A UAV's motor is mounted inside the end of a plastic tail boom, and this part keeps its screws from crushing the boom's thin wall. The boom is 67.8 mm inside; the motor mount's rim is 65.1 across, with eight M3 radial screws evenly spaced 21 mm ahead of the boom's end, and reaches from 28 to 15 mm ahead of that end (the mount's body, 62 across, runs on forward to 51 mm); behind the rim a cowl of 64.8 mm follows it. The screws' heads, 5.7 mm across, come through clearance holes in the wall, the motor's peak torque is 2.5 N m and landing adds about 80 N; 200 are needed a year.

Plastic creeps under a screw head, and the screws would then work loose under a running motor. A metal ring inside the boom gives the heads something firm to bear on and spreads their load over the wall.

The gap leaves little more than a millimetre, so I turn the ring from aluminium tube: 67.55 mm outside, for a bond line of 0.12 mm, and 65.2 inside, so that the mount slides in with 0.1 mm of play. The wall is 1.2 mm.

It is 28 mm long and ends flush with the boom, so it backs the mount and the cowl alike and stiffens the open end. Bonded over that length it has about 5,700 mm² of glue; 2.5 N m at a radius of 34 mm is only 74 N. Eight holes of 3.2 mm let the screws through but not their heads.

CAD program (FreeCAD, mm):

```python
"""Boom ring.

z runs aft along the boom's axis, and the boom's end lies at z = 30. The screws are first placed
along the aircraft, with x forward and that same end at x = -1455.
"""

from math import cos, radians, sin

import FreeCAD as App
import Part
from FreeCAD import Vector

MOUNT_X = -1425
MOUNT_SCREWS_X = -1434
BOOM_RING_OUT = ((67.55, 2, 0.3), (67.55, 30, 0.3))
BOOM_RING_IN = ((65.2, 2, 0.3), (65.2, 30, 0.5))


def turned(outside, inside):
    """The half section (radius, z) of a turned piece."""
    (d0, z0, c0), (d1, z1, c1) = outside
    (d2, z2, c2), (d3, z3, c3) = inside
    points = [
        (d2 / 2 + c2, z2), (d0 / 2 - c0, z0),
        (d0 / 2, z0 + c0), (d1 / 2, z1 - c1),
        (d1 / 2 - c1, z1), (d3 / 2 + c3, z3),
        (d3 / 2, z3 - c3), (d2 / 2, z2 + c2)]
    corners = [Vector(r, 0, z) for r, z in points]
    return Part.Face(Part.makePolygon(corners + corners[:1]))


def spun(outside, inside):
    return turned(outside, inside).revolve(Vector(0, 0, 0), Vector(0, 0, 1), 360)


def holes(places, d, depth, over=1):
    return [Part.makeCylinder(d / 2, depth + over, origin - normal * depth, normal) for origin, normal in places]


MOUNT_HOLES = []
for k in range(8):
    normal = Vector(cos(radians(45 * k)), sin(radians(45 * k)), 0)
    origin = normal * (BOOM_RING_OUT[0][0] / 2) + Vector(0, 0, MOUNT_X - MOUNT_SCREWS_X)
    MOUNT_HOLES.append((origin, normal))

ring = spun(BOOM_RING_OUT, BOOM_RING_IN)
for hole in holes(MOUNT_HOLES, 3.2, 3):
    ring = ring.cut(hole)

result = ring.removeSplitter()
Part.show(result)
```
